- Closes the rod end of a 50 mm air cylinder, guides the rod and houses an adjustable air cushion.
- Datum: barrel seat, z = 0, + into the barrel.
- Barrel: 55 outside, 50.05 bore, 1.3 mm lead-in; 47 x 1.5 O-ring. Piston stops at z = +5.5.
- Cushion spigot, 27 across, reaches z = -15.5. Its floating seal is 35.5 across with a 4 mm rim; its neck passes a 32.5 mouth.
- Rod 20; bush 23 x 15; rod seal 28 x 5 plus wiper.
- Needle: M5 x 0.5, 7.9 head with O-ring for an 8 bore, 9 mm circlip.
- Four M6 tie rods on a 47 square; nuts 11 x 20 seat at z = -7.4, up to 9.1 kN each with air at proof pressure.
- Host: 38 x 15 locating boss; M6 screws into the outer ends of the nuts; G1/4 port beside the needle.
- 10 bar, proof 15; short cushion pulses up to 23; 20,000 a year.

Pockets, boss and passages in one pressure-tight piece call for die-cast A380, machined where things seal, locate or screw in.

- The block is 62 mm square and 27.5 thick, so each nut lies 0.1 mm under the face. Eight cored pockets leave side walls and ribs of 2.5 mm at the outer face, thicker further in; those near port and needle are shallow.
- A 49.9 mm spigot centres the barrel. Its O-ring groove starts at 2 mm, past the barrel's lead-in.
- Two pads, 0.5 mm high, stop the piston. The bleed hole opens in a gap between them.
- The cushion pocket starts at 29 mm, close round the spigot, to back the seal's heel.
- Bush and rod seal sit in line through block and boss, with 5 mm of metal round the seal groove. A 22.5 mm mouth leaves a shoulder behind the seal.
- Castings can leak through pores, so each is resin-impregnated and tested at 15 bar.
- A cushion pulse of 23 bar presses only on the ring outside the 27 mm spigot: 3.2 kN, against 2.9 kN for 15 bar on the full bore.

CAD program (CadQuery, mm):

```python
"""Front cap."""

import math
import cadquery as cq

BORE = 50
BREAK, FINE_BREAK = 0.3, 0.2  # broken edges
LEAD_IN = 20  # degrees, where the bush is pressed in
DRILL_POINT = 140
SQUEEZE = 0.2  # of an O-ring's cord
GROOVE_WIDTH = 1.4  # times the cord
CAP = 62
CAP_T = 27.5
CAP_CORNER, CAP_EDGE = 3, 0.6
DRAFT, CORE_DRAFT = 1, 2
SEAT_D, SEAT_H = 56, 0.5
SPIGOT_D, SPIGOT_L = BORE - 0.1, 5
BARREL_RING = (47, 1.5)  # O-ring: bore, cord
BARREL_GROOVE_Z, BARREL_GROOVE_W = 2, 1.9  # clear of the barrel's lead-in: a land on each side of the ring lies in the true bore
PAD_R, PAD_W, PAD_H, PAD_SWEEP = 20.75, 4.5, 0.5, 140  # two arcs on which the piston lands
MOUTH_D = 32.5
MOUTH_L = 2  # the lip that keeps the cushion seal in
CUSHION_GROOVE_D, CUSHION_GROOVE_W = 36.5, 4.5
POCKET_D = 29  # close round the cushion spigot, so that its broken edge backs the seal under its lip
FRONT_POCKET_Z = -19
TIE_PITCH, TIE_HOLE = 47, 6.8  # SC 50 mounting face: 4 x M6 on a 47 square, for the SC series' own flanges, feet and clevises; it is not the face of ISO 15552
NUT_POCKET_D, NUT_POCKET_DRAFT, NUT_POCKET_FILLET = 12.5, 1.5, 0.5
CAP_WALL, CAP_RIB, CAP_FILLET, CORE_FILLET = 2.5, 2.5, 1.8, 0.6  # round the eight cored pockets of the outer face
CORE_DEPTH, CORE_DEPTH_PORT, CORE_DEPTH_NEEDLE = 23.5, 7, 11.3  # every core keeps a full wall from the port and the needle hole
CORE_SLOT_W, CORE_SLOT_Y, CORE_SLOT_L = 3, -2, 12  # the blade that cores out the thick place between port and needle
PORT_RIB_Y = 2.5
PORT_BOSS_D = 18.6  # the metal round the port, where it bulges into the next pocket
RIB_ANGLES = (43, 90, 135, 180, 225, 270, 315)  # from the port side, past the port, round to the needle
FRONT_HUB_D = 40
BOSS_D, BOSS_L, BOSS_CHAMFER = 38, 15, 0.8  # SC 50 locating boss
PORT_D = 13.157
PORT_CORE = 11.8
PORT_Y, PORT_Z, PORT_MOUTH = 8.5, -11, 14
PORT_THREAD_DEPTH, PORT_CORE_DEPTH = 15.5, 17.5  # the tap's lead leaves the 12 of full thread of ISO 1179-1
PASSAGE_D, PASSAGE_DEPTH = 8, 24.5
NEEDLE_Y, NEEDLE_Z = -10, -9.5
NEEDLE_MOUTH_D = 9
NEEDLE_BORE = 8
NEEDLE_M, NEEDLE_PITCH, NEEDLE_TAP_DEPTH, NEEDLE_CORE_DEPTH = 5, 0.5, 14, 15.5
ORIFICE_D, ORIFICE_DEPTH = 2.5, 23
BLEED_X, BLEED_D = 18, 2
BLEED_LEAD_D, BLEED_LEAD_L = 2.6, 7  # the mouth is cored, and keeps its cast skin past the seal grooves
NEEDLE_TURNS = 3
NEEDLE_SPARE = 0.5  # under the head when shut, so that the cone always seats first
NEEDLE_HEAD_L = 2.8
CLIP_T = 0.8
CLIP_GROOVE_D, CLIP_GROOVE_W, CLIP_EDGE = 9.4, 0.9, 0.9  # DIN 472
SPEAR_D = 27
BUSH_OD = 23
BUSH_L = 15
BUSH_LEAD = 1
THROAT_D = 20.6
ROD_SEAL_OD = 28
ROD_SEAL_GROOVE_W = 5.5
WIPER_MOUTH_D, WIPER_MOUTH_L = 22.5, 1.5  # the shoulder round it backs the seal's heel
BARREL_BORE = BORE + 0.05  # as honed; 50 H9 once it is anodised
SLEEVE_L = 20
SLEEVE_SUNK = 0.1  # under the mounting face: a bracket's screw draws the nut up to the bracket


def tan(degrees):
    return math.tan(math.radians(degrees))


def drill_point(d):
    return d / 2 / tan(DRILL_POINT / 2)


def groove(ring, bore):
    """Root diameter and width of the groove for an O-ring that seals in this bore."""
    return bore - 2 * ring[1] * (1 - SQUEEZE), ring[1] * GROOVE_WIDTH


BARREL_GROOVE_D = groove(BARREL_RING, BARREL_BORE)[0]
CUSHION_TOP = SPIGOT_L - MOUTH_L
CUSHION_SEAT = CUSHION_TOP - CUSHION_GROOVE_W
BOSS_Z = -CAP_T - BOSS_L
BUSH_Z = FRONT_POCKET_Z - BUSH_L
ROD_SEAL_Z = BOSS_Z + WIPER_MOUTH_L
NUT_POCKET_DEPTH = SLEEVE_L + SLEEVE_SUNK
NUT_SEAT_Z = NUT_POCKET_DEPTH - CAP_T
NEEDLE_CORE = NEEDLE_M - NEEDLE_PITCH
NEEDLE_SEAT_DEPTH = NEEDLE_CORE_DEPTH + drill_point(NEEDLE_CORE - ORIFICE_D)
NEEDLE_MOUTH_DEPTH = CLIP_EDGE + CLIP_GROOVE_W
NEEDLE_OPEN_DEPTH = CLIP_EDGE + CLIP_T
NEEDLE_SHUT_DEPTH = NEEDLE_OPEN_DEPTH + NEEDLE_TURNS * NEEDLE_PITCH
NEEDLE_BORE_DEPTH = NEEDLE_SHUT_DEPTH + NEEDLE_HEAD_L + NEEDLE_SPARE
FRONT = -1


def half_section(points):
    """The outline (diameter, z) of a round piece or bore, on one side of the z axis."""
    return cq.Workplane("XZ").polyline([(d / 2, z) for d, z in points]).close()


def ring_section(inner, outer, z, width):
    return half_section([(inner, z), (outer, z), (outer, z + width), (inner, z + width)])


def drafted_pin(d, top, bottom):
    """A round core that narrows downward from diameter d."""
    return half_section([(0, top), (d, top), (d - 2 * (top - bottom) * tan(CORE_DRAFT), bottom), (0, bottom)]).revolve()


def countersink(d, z):
    """A 90 degree cone, point down, of diameter d at height z."""
    return half_section([(0, z), (d, z), (0, z - d / 2)]).revolve()


def at_ties(tool):
    """The tool at each of the four tie holes."""
    return cq.Workplane("XY").rarray(TIE_PITCH, TIE_PITCH, 2, 2).eachpoint(lambda at: tool.val().moved(at))


def side_plane(y, z):
    """On the cap's port side, looking out."""
    return cq.Plane(origin=(CAP / 2 - (CAP_T + z) * tan(DRAFT), y, z), xDir=(0, 1, 0), normal=(1, 0, tan(DRAFT)))


def cored(outline, depth, angle, radius=CORE_FILLET):
    """The steel that forms a pocket: it rises from the outline and narrows by the draft angle."""
    core = cq.Workplane(obj=cq.Solid.extrudeLinear(outline, cq.Vector(0, 0, depth), angle))
    return core.faces(">Z").edges().fillet(radius)


def port_boss(hand):
    """Round toward the outer face, and drafted from there to the inner one."""
    r = PORT_BOSS_D / 2
    top = r - PORT_Z * tan(CORE_DRAFT)
    return (
        cq.Workplane("YZ", origin=(0, hand * PORT_Y, PORT_Z))
        .moveTo(-r, 0)
        .threePointArc((0, -r), (r, 0))
        .lineTo(top, -PORT_Z)
        .lineTo(-top, -PORT_Z)
        .close()
        .extrude(CAP / 2)
    )


def cap_block(hand, hub_d):
    """The square of a cap, with all that the die forms in it."""
    block = (
        cq.Workplane("XY", origin=(0, 0, -CAP_T))
        .sketch()
        .rect(CAP, CAP)
        .vertices()
        .fillet(CAP_CORNER)
        .finalize()
        .extrude(CAP_T - SEAT_H, taper=DRAFT)
        .faces(">Z")
        .edges()
        .fillet(CAP_EDGE)
    )

    ribs = [cq.Location((0, 0, 0), (0, 0, 1), hand * angle) * cq.Location((CAP / 2, 0, 0)) for angle in RIB_ANGLES]
    ribs.append(cq.Location((CAP / 2, hand * PORT_RIB_Y, 0)))
    pockets = (
        cq.Sketch()
        .rect(CAP - 2 * CAP_WALL, CAP - 2 * CAP_WALL)
        .circle(hub_d / 2, mode="s")
        .rarray(TIE_PITCH, TIE_PITCH, 2, 2)
        .circle(NUT_POCKET_D / 2 + CAP_WALL, mode="s")
        .reset()
        .push(ribs)
        .rect(CAP, CAP_RIB, mode="s")
        .reset()
        .clean()
        .vertices()
        .fillet(CAP_FILLET)
        .reset()
    )
    boss = port_boss(hand)
    for pocket in pockets:
        at = pocket.Center()
        if at.x < abs(at.y):
            core = cored(pocket, CORE_DEPTH, CORE_DRAFT).translate((0, 0, -CAP_T)).cut(boss)
        else:
            depth = CORE_DEPTH_PORT if hand * at.y > 0 else CORE_DEPTH_NEEDLE
            core = cored(pocket, depth, CORE_DRAFT).translate((0, 0, -CAP_T))
        block = block.cut(core)

    inner, outer = hub_d / 2 + CAP_WALL / 2, CAP / 2 - 1.5 * CAP_WALL
    slot = (
        cq.Workplane("XY", origin=((inner + outer) / 2, hand * CORE_SLOT_Y, CORE_DEPTH_NEEDLE - CAP_T))
        .slot2D(outer - inner, CORE_SLOT_W)
        .extrude(CORE_SLOT_L, taper=CORE_DRAFT)
        .faces(">Z")
        .edges()
        .fillet(CORE_FILLET)
    )
    nut_pocket = (
        cq.Workplane("XY", origin=(0, 0, -CAP_T))
        .circle(NUT_POCKET_D / 2)
        .extrude(NUT_POCKET_DEPTH, taper=NUT_POCKET_DRAFT)
        .faces(">Z")
        .edges()
        .fillet(NUT_POCKET_FILLET)
    )
    return (
        block.cut(slot)
        .cut(at_ties(nut_pocket))
        .cut(at_ties(drafted_pin(TIE_HOLE, -SEAT_H, NUT_SEAT_Z)))
        .cut(at_ties(countersink(TIE_HOLE + 2 * BREAK, -SEAT_H)))
    )


def stop_pads(hand):
    """Two arcs; the bleed hole opens in one of the gaps between them."""
    gap = math.degrees(math.atan2(hand * NEEDLE_Y, BLEED_X))
    inner, outer = PAD_R - PAD_W / 2, PAD_R + PAD_W / 2
    c, s = math.cos(math.radians(PAD_SWEEP / 2)), math.sin(math.radians(PAD_SWEEP / 2))
    pad = (
        cq.Workplane("XY", origin=(0, 0, SPIGOT_L))
        .moveTo(outer * c, -outer * s)
        .threePointArc((outer, 0), (outer * c, outer * s))
        .tangentArcPoint((inner * c, inner * s), relative=False)
        .threePointArc((inner, 0), (inner * c, -inner * s))
        .tangentArcPoint((outer * c, -outer * s), relative=False)
        .close()
        .extrude(PAD_H)
    )
    return pad.rotate((0, 0, 0), (0, 0, 1), gap - 90).union(pad.rotate((0, 0, 0), (0, 0, 1), gap + 90))


def bleed_lead(hand):
    return drafted_pin(BLEED_LEAD_D, SPIGOT_L, SPIGOT_L - BLEED_LEAD_L).translate((BLEED_X, hand * NEEDLE_Y, 0))


def cushion_pocket(step_z, floor_z):
    return (
        half_section([
            (0, SPIGOT_L), (MOUTH_D, SPIGOT_L), (MOUTH_D - 2 * (SPIGOT_L - step_z) * tan(CORE_DRAFT), step_z),
            (POCKET_D, step_z), (POCKET_D - 2 * (step_z - floor_z) * tan(CORE_DRAFT), floor_z), (0, floor_z)])
        .revolve()
        .faces("<Z")
        .edges()
        .fillet(CORE_FILLET)
    )


def port_hole():
    return half_section([
        (0, 0), (PORT_MOUTH, 0), (PORT_D, (PORT_D - PORT_MOUTH) / 2), (PORT_D, -PORT_THREAD_DEPTH),
        (PORT_CORE, -PORT_THREAD_DEPTH), (PORT_CORE, -PORT_CORE_DEPTH),
        (PASSAGE_D, -PORT_CORE_DEPTH - drill_point(PORT_CORE - PASSAGE_D)), (PASSAGE_D, -PASSAGE_DEPTH), (0, -PASSAGE_DEPTH)]).revolve()


def needle_hole():
    hole = half_section([
        (0, 0), (NEEDLE_MOUTH_D + 2 * BREAK, 0), (NEEDLE_MOUTH_D, -BREAK), (NEEDLE_MOUTH_D, -NEEDLE_MOUTH_DEPTH),
        (NEEDLE_BORE + 2 * BREAK, -NEEDLE_MOUTH_DEPTH), (NEEDLE_BORE, -NEEDLE_MOUTH_DEPTH - BREAK / tan(30)), (NEEDLE_BORE, -NEEDLE_BORE_DEPTH),
        (NEEDLE_M, -NEEDLE_BORE_DEPTH), (NEEDLE_M, -NEEDLE_TAP_DEPTH), (NEEDLE_CORE, -NEEDLE_TAP_DEPTH), (NEEDLE_CORE, -NEEDLE_CORE_DEPTH),
        (ORIFICE_D, -NEEDLE_SEAT_DEPTH), (ORIFICE_D, -ORIFICE_DEPTH), (0, -ORIFICE_DEPTH)]).revolve()
    return hole.union(ring_section(NEEDLE_BORE, CLIP_GROOVE_D, -NEEDLE_MOUTH_DEPTH, CLIP_GROOVE_W).revolve())


def cap_body(hand, hub_d, floor_z):
    """The block with its spigot, stop pads, cushion pocket, port, needle hole and bleed hole."""
    seat = cq.Workplane("XY", origin=(0, 0, -SEAT_H)).circle(SEAT_D / 2).extrude(SEAT_H)
    spigot = (
        cq.Workplane("XY")
        .circle(SPIGOT_D / 2)
        .extrude(SPIGOT_L)
        .faces(">Z")
        .edges()
        .chamfer(BREAK)
        .cut(ring_section(BARREL_GROOVE_D, BORE, BARREL_GROOVE_Z, BARREL_GROOVE_W).revolve())
    )
    cap = cap_block(hand, hub_d).union(seat).union(spigot).union(stop_pads(hand))

    cap = (
        cap.cut(cushion_pocket(CUSHION_SEAT, floor_z))
        .cut(countersink(MOUTH_D + 2 * BREAK, SPIGOT_L))
        .cut(ring_section(SPEAR_D, CUSHION_GROOVE_D, CUSHION_SEAT, CUSHION_GROOVE_W).revolve())
        .cut(countersink(POCKET_D + 2 * FINE_BREAK, CUSHION_SEAT))
    )

    port = port_hole().val().moved(cq.Location(side_plane(hand * PORT_Y, PORT_Z)))
    needle = needle_hole().val().moved(cq.Location(side_plane(hand * NEEDLE_Y, NEEDLE_Z)))
    bleed = (
        cq.Workplane("XY", origin=(BLEED_X, hand * NEEDLE_Y, NEEDLE_Z))
        .circle(BLEED_D / 2)
        .extrude(SPIGOT_L - NEEDLE_Z)
    )
    return cap.cut(cq.Workplane(obj=port)).cut(cq.Workplane(obj=needle)).cut(bleed_lead(hand)).cut(bleed)


boss = (
    cq.Workplane("XY", origin=(0, 0, BOSS_Z))
    .circle(BOSS_D / 2)
    .extrude(BOSS_L)
    .faces("<Z")
    .edges()
    .chamfer(BOSS_CHAMFER)
)
rod_bore = half_section([
    (0, FRONT_POCKET_Z), (BUSH_OD + 2 * BUSH_LEAD * tan(LEAD_IN), FRONT_POCKET_Z), (BUSH_OD, FRONT_POCKET_Z - BUSH_LEAD),
    (BUSH_OD, BUSH_Z), (THROAT_D, BUSH_Z), (THROAT_D, ROD_SEAL_Z), (WIPER_MOUTH_D + 2 * FINE_BREAK, ROD_SEAL_Z),
    (WIPER_MOUTH_D, ROD_SEAL_Z - FINE_BREAK), (WIPER_MOUTH_D, BOSS_Z + BREAK), (WIPER_MOUTH_D + 2 * BREAK, BOSS_Z), (0, BOSS_Z)]).revolve()

result = (
    cap_body(FRONT, FRONT_HUB_D, FRONT_POCKET_Z)
    .union(boss)
    .cut(rod_bore)
    .cut(ring_section(THROAT_D, ROD_SEAL_OD, ROD_SEAL_Z, ROD_SEAL_GROOVE_W).revolve())
)
```
